- The drive wheel's rim on a hard-worn load carrier. A polyurethane tyre is moulded onto it, 200 mm across when finished.
- Datum: the rear face of the gearbox hub's flange.
- Hub: flange 156 mm across, from 0 to 10 mm; barrel 120 mm across, from 10 to 56 mm. The flange has eight M6 threads on a 142 mm circle.
- Axial room: 0 to 60 mm.
- Load: up to 6.5 kN on the wheel, 129 N m peak torque both ways.
- The tyre must neither creep round nor walk off sideways. The rim comes off outward when the tyre is worn.
- Dry floors; 400 a year.

The tyre's hold decides the shape. The crown is 186 mm across, which leaves 7 mm of polyurethane. At both edges it steps down to 170 mm over 4 mm, so the tyre wraps round and can't walk off. Eighteen flutes, 2 mm deep, key it against creep: 129 N m is 1,390 N at the crown, or about 0.8 MPa on the flutes' sides even without the bond.

It is a thick ring, so I sand cast it in iron as a plain ring and turn it all over. The bore fits the 120 mm barrel, and a recess 157 mm wide and 10 deep takes the flange, so the hub centres the wheel.

Eight M6 screws enter from outside, their heads sunk in counterbores 9 mm deep. At 8 kN each, friction holds 8 × 8,000 × 0.12 × 0.071 = 545 N m.

CAD program (build123d, mm):

```python
"""Rim. Its crown is blasted and primed for the tread.
The rear face of the hub's flange, the brief's datum, lies at z = 12; +z points outward."""

import math
from build123d import *

CLEAR = {3: 3.4, 4: 4.5, 5: 5.5, 6: 6.6, 8: 9, 10: 11, 12: 13}
LEAD = 0.5  # lead-in chamfer
WHEEL_W = 56
BARREL_D, HUB_FLANGE, RIM_PCD, RIM_D, RIM_BACK = 120, 156, 142, 170, 12
RIM_BORE, RIM_SINK, CROWN_D, TREAD_LIP = 11, 9, 186, 4  # the tread is 7 thick on the rim's crown, and its lips lock round it
FLUTES, FLUTE_D, FLUTE_DEEP = 18, 12.7, 2  # across the crown: they key the tread


def circle_of(pcd, count, start=0, at=(0, 0)):
    turns = [math.radians(start + 360 * k / count) for k in range(count)]
    return [(at[0] + pcd / 2 * math.cos(t), at[1] + pcd / 2 * math.sin(t)) for t in turns]


def outline(points):
    """A closed outline; a third number rounds that corner."""
    with BuildSketch(mode=Mode.PRIVATE) as s:
        with BuildLine():
            Polyline(*[p[:2] for p in points], close=True)
        make_face()
        for x, y, r in (p for p in points if len(p) == 3):
            fillet(s.vertices().sort_by_distance((x, y, 0))[0], r)
    face = s.face()
    return face if face.normal_at().Z > 0 else -face


def section(points):
    """Half section of a round piece, as (radius, z); a third number chamfers that corner."""
    with BuildSketch(mode=Mode.PRIVATE) as s:
        add(outline([p[:2] for p in points]))
        for r, z, c in (p for p in points if len(p) == 3):
            chamfer(s.vertices().sort_by_distance((r, z, 0))[0], c)
    return Plane.XZ * s.sketch


def at(x, y, z, up=(0, 0, 1), right=None):
    """A place with its z axis along up."""
    return Location(Plane((x, y, z), x_dir=right or ((0, 1, 0) if up[0] else (1, 0, 0)), z_dir=up))


def on(spots, z, down=False):
    return [at(x, y, z, (0, 0, -1 if down else 1)) for x, y in spots]


RIM_FRONT, RIM_SEAT = RIM_BACK + WHEEL_W, RIM_BACK + 10
RIM_SEAM = [(RIM_D / 2, RIM_BACK), (RIM_D / 2, RIM_BACK + TREAD_LIP), (CROWN_D / 2, RIM_BACK + TREAD_LIP), (CROWN_D / 2, RIM_FRONT - TREAD_LIP),
            (RIM_D / 2, RIM_FRONT - TREAD_LIP), (RIM_D / 2, RIM_FRONT)]
FLUTE_SPOTS = circle_of(CROWN_D + FLUTE_D - 2 * FLUTE_DEEP, FLUTES)

with BuildPart() as p:
    revolve(section([(HUB_FLANGE / 2 + 0.5, RIM_BACK, LEAD), *RIM_SEAM, (BARREL_D / 2, RIM_FRONT, 1), (BARREL_D / 2, RIM_SEAT, 1),
                     (HUB_FLANGE / 2 + 0.5, RIM_SEAT)]))
    with Locations(*on(circle_of(RIM_PCD, 8), RIM_FRONT)):
        CounterBoreHole(CLEAR[6] / 2, RIM_BORE / 2, RIM_SINK)
    with Locations(*on(FLUTE_SPOTS, RIM_FRONT)):
        Hole(FLUTE_D / 2)

result = p.part
```
